A drone's flat deck needs a cover on its right side that shelters a radio and carries an antenna. From the aircraft's centre, x runs right, y forward, and z up from the deck.

The radio is centred at (111, 222), 14 mm high, and with its ears takes 32 × 65 mm. The antenna, 22 mm wide with an M8 stud, stands at (187, 235), at least 50 mm up; its 3 mm lead comes from the radio. Leads also arrive from a central hood, at y = 188 and 244 and below z = 20. The hood begins at y = 175, where its side is at x = 70 and its top at z = 30; from y = 206 forward its side is at x = 75. M4 nuts wait in the deck at (112, 82), (196, 98) and (118, 276). Screw heads, 9.5 mm wide and 2.8 mm high, stand at (174, 105), (156, 105), (105, 156), (105, 174), (78, 156) and (78, 174).

Keep x between 75 and 215, y between 70 and 290, and z under 60. The load is wind and spray, with the odd knock on the antenna. 50 a year.

I make a faceted shell with 2.5 mm walls, which thin to 1.8 mm along the roof's rear edge, open below and, forward of y = 206, toward the hood, so leads cross there or through a notch, without holes or grommets. It stands 40 mm high beside the hood and slopes down to 15 mm at the outer edge.

A 2.5 mm wall closes the side toward the hood from y = 96 to 206. Without it that side would open at y = 98 and the hood begins only at y = 175, which would leave the spray a mouth 77 mm long and up to 37 mm high. The wall runs on to y = 206, where the hood comes within 0.5 mm. It has notches in its foot, so the cover drops over what lies there: 18 mm wide and 20 mm high at y = 188 for the leads, and 12 mm wide and 3.5 mm high over the screw heads at y = 156 and 174. The hood's side stands up to 5.5 mm off this wall, so a strip of soft foam round the leads' notch fills the gap between them, and the notches over the screw heads need sealant when the cover is fitted.

The antenna needs height only at one spot, so a hollow tapered post rises there to 56 mm. It is 35.5 mm wide where it meets the roof, which spreads a knock into the shell, and 30 mm at the top, where 3 mm of plastic takes the antenna's nut. The lead runs up inside, and a socket reaches the nut from below.

Three lugs, 3 mm thick, reach from the walls to the deck's nuts, and a shallow notch clears the screw head at (174, 105). It breaks through the foot of the wall in a gap 6.3 mm wide and 3.5 mm high, which needs a dab of sealant when the cover is fitted. Sloping faces, a hollow post and lugs would need a costly mould; 50 a year don't pay for one. Sintered PA12 needs no tool and is tough enough for knocks.

The part in CadQuery (millimetres):

```python
"""Wing right."""

import math
import cadquery as cq

ARM_Z = 850
CLEAR = {3: 3.4, 4: 4.5, 5: 5.5, 6: 6.6, 8: 9, 10: 10.2}
SHEET = 2
FRAME = 165  # aircraft's centre to the middle of a frame beam, which lies under the deck and takes the screws
BEAM_H = 80
FRAME_SCREWS, FRAME_ROW = (78, 105), 9  # along and across a beam, from its middle
FRAME_TOP = ARM_Z + BEAM_H / 2
DECK_Z = FRAME_TOP + SHEET
COVER_WALL = 2.5
TAB_T = 3
TAB_R = 7
WING_ROWS = ((75.5, 96, 278, 932), (128, 90, 266, 925), (160, 90, 260, 913), (207, 120, 258, 907))  # x, near y, far y, top; tops are heights over the ground, as are POST_TOP and DECK_Z, and the part's z = 0 is the deck
WING_TABS = ((112, 82), (196, 98), (118, 276))
WING_SIDE_END = 206  # the side toward the hood is closed up to this y, where the hood comes close
WING_NOTCHES = ((188, 18, 20), (156, 12, 3.5), (174, 12, 3.5))  # y, width, height in that wall's foot: for the leads, with foam round it, and over two frame screws
POST_AT = (187, 235)
POST_D = 38
POST_TOP_D = 30
POST_TOP = 948
UP = (True, True, False)


def screw_tabs(body, points, toward):
    """Lugs on the deck, each reaching from its screw into the cover's wall."""
    for (x, y), (dx, dy) in zip(points, toward):
        tab = (
            cq.Workplane("XY")
            .pushPoints([(x + dx / 2, y + dy / 2)])
            .slot2D(math.hypot(dx, dy) + 2 * TAB_R, 2 * TAB_R, math.degrees(math.atan2(dy, dx)))
            .pushPoints([(x, y)])
            .circle(CLEAR[4] / 2)
            .extrude(TAB_T)
        )
        body = body.union(tab)
    return body


def wing_body(wall):
    sections = []
    for k, (x, close, far, top) in enumerate(WING_ROWS):
        x -= wall * (k in (0, len(WING_ROWS) - 1))
        close, far, top, low = close + wall, far - wall, top - DECK_Z - 1.1 * wall, -bool(wall)
        profile = ((close, low), (far, low), (far, top - 6), (far - 8, top), (close + 74, top), (close + 4, 0.55 * top), (close, 0.4 * top))
        sections.append(cq.Wire.makePolygon([cq.Vector(x, y, z) for y, z in profile], close=True))
    return cq.Workplane(obj=cq.Solid.makeLoft(sections, True))


def wing_room():
    """The room in the cover; it stops short of the wall toward the hood."""
    side = cq.Workplane(
        "XY", origin=(WING_ROWS[0][0] - 3 * COVER_WALL, WING_SIDE_END - FRAME, -FRAME / 2)
    ).box(4 * COVER_WALL, FRAME, FRAME, centered=False)
    return wing_body(COVER_WALL).cut(side)


def make_wing_right():
    """Side cover with the antenna post; toward the hood it is walled at the rear and open farther forward."""
    post = cq.Solid.makeCone(POST_D / 2, POST_TOP_D / 2, POST_TOP - DECK_Z, cq.Vector(*POST_AT, 0))
    wing = wing_body(0).union(cq.Workplane(obj=post))
    wing = screw_tabs(wing, WING_TABS, [(0, 8), (-3, 14), (0, -8)])
    wing = wing.union(cq.Workplane("XY", origin=(130, 150, 16)).box(7, 62, 16, centered=UP))
    wing = wing.cut(wing_room())
    for y, width, high in WING_NOTCHES:
        wing = wing.cut(
            cq.Workplane("XY", origin=(WING_ROWS[0][0], y, 0)).box(3 * COVER_WALL, width, high, centered=UP)
        )
    post_room = cq.Solid.makeCone(
        POST_D / 2 - COVER_WALL, POST_TOP_D / 2 - COVER_WALL, POST_TOP - DECK_Z - TAB_T, cq.Vector(*POST_AT, 0)
    )
    wing = wing.cut(cq.Workplane(obj=post_room))
    wing = wing.cut(cq.Workplane("XY").moveTo(*POST_AT).circle(4.2).extrude(POST_TOP))
    # over a frame screw
    return wing.cut(cq.Workplane("XY").moveTo(FRAME + FRAME_ROW, FRAME_SCREWS[1]).circle(6).extrude(3.5))


result = make_wing_right()
```
